Please design the seal between the lid and the lower housing of a bench stirrer that has to pass IP42 at 5 to 40 °C.

The lid has a groove on its underside, 2.4 mm wide. The housing's wall, 1.6 mm thick, closes it to a height of 2.35 mm, and solid bosses stop it there. The groove's centre line runs 2.3 mm inside this outline: a disc of 67.5 mm radius with a nose of 83.5 mm radius, flanks 59.2 mm off the axis closing at 12°, corners of 7 mm, coves of 18 mm.

The lid is plastic, held by six screws up to 74 mm apart, so a hard seal would bow it. It is lowered on to the housing groove-down, and the seal must not drop out.

The long gaps between screws call for little force, so I take soft silicone, 30 Shore A, which also keeps its spring over the temperature range. It is compression moulded as a closed ring, parted at mid-height so that the flash stays off the sealing faces at top and bottom.

The section is an upright oval, 3 mm high and 1.8 mm wide. Closing to 2.35 mm squeezes it by 0.65 / 3 = 22%. Rubber needs somewhere to go: the oval's 4.2 mm² lies in a space of about 5.7 mm², so it bulges sideways without filling the groove.

A cord narrower than its groove would fall out of the lid. Twelve round nubs, 2.6 mm across and 1 mm high, are 0.2 mm wider than the groove and hold the ring in it. They sit at mid-height, clear of the sealing bands.

The model, in FreeCAD:

```python
"""Gasket."""

import FreeCAD as App
import Part
from FreeCAD import Vector
from math import acos, cos, radians, sin

FLANK_ANGLE = 12
GLASS = (67.5, 83.5, 59.2, 3, 18)  # radii of disc and nose, distance of the flanks from the axis, radii of corners and coves
SEAM = (*GLASS[:3], 7, GLASS[4])  # where housing, gasket and lid meet
CORD_W = 1.8
CORD_H = 3
NUB_D = 2.6
NUBS = 12
GROOVE_OUT = 1.1
GROOVE_IN = 3.55


def polar(radius, angle):
    return Vector(radius * cos(angle), radius * sin(angle), 0)


def plan(outline, inset=0):
    disc, nose, flank, corner = (size - inset for size in outline[:4])
    neck = outline[4] + inset
    tilt = radians(FLANK_ANGLE)

    # Directions of the fillet centres, measured down from +x
    neck_angle = tilt + acos((flank + neck) / (disc + neck))
    corner_angle = tilt + acos((flank - corner) / (nose - corner))
    neck_center = polar(disc + neck, -neck_angle)
    corner_center = polar(nose - corner, -corner_angle)

    # Right side, from the disc down to the nose
    right = [
        polar(disc, -neck_angle),
        neck_center - polar(neck, -(neck_angle + tilt) / 2),
        neck_center - polar(neck, -tilt),
        corner_center + polar(corner, -tilt),
        corner_center + polar(corner, -(corner_angle + tilt) / 2),
        polar(nose, -corner_angle),
    ]
    left = [Vector(-p.x, p.y, 0) for p in right]

    curves = [
        Part.Arc(right[0], Vector(0, disc, 0), left[0]),
        Part.Arc(left[0], left[1], left[2]),
        Part.LineSegment(left[2], left[3]),
        Part.Arc(left[3], left[4], left[5]),
        Part.Arc(left[5], Vector(0, -nose, 0), right[5]),
        Part.Arc(right[5], right[4], right[3]),
        Part.LineSegment(right[3], right[2]),
        Part.Arc(right[2], right[1], right[0]),
    ]
    return Part.Wire([curve.toShape() for curve in curves])


# An oval cord that follows the lid's groove, where its nubs hold it
path = plan(SEAM, (GROOVE_OUT + GROOVE_IN) / 2)
points = path.discretize(Number=2 * NUBS + 1)
start = points[0]
across = Vector(start).normalize()
oval = Part.Ellipse(start + Vector(0, 0, CORD_H / 2), start + across * (CORD_W / 2), start)
cord = path.makePipeShell([Part.Wire([oval.toShape()])], True, False)
nubs = [Part.makeCylinder(NUB_D / 2, 1, p - Vector(0, 0, 0.5)) for p in points[1::2]]

result = cord.multiFuse(nubs).removeSplitter()
Part.show(result)
```
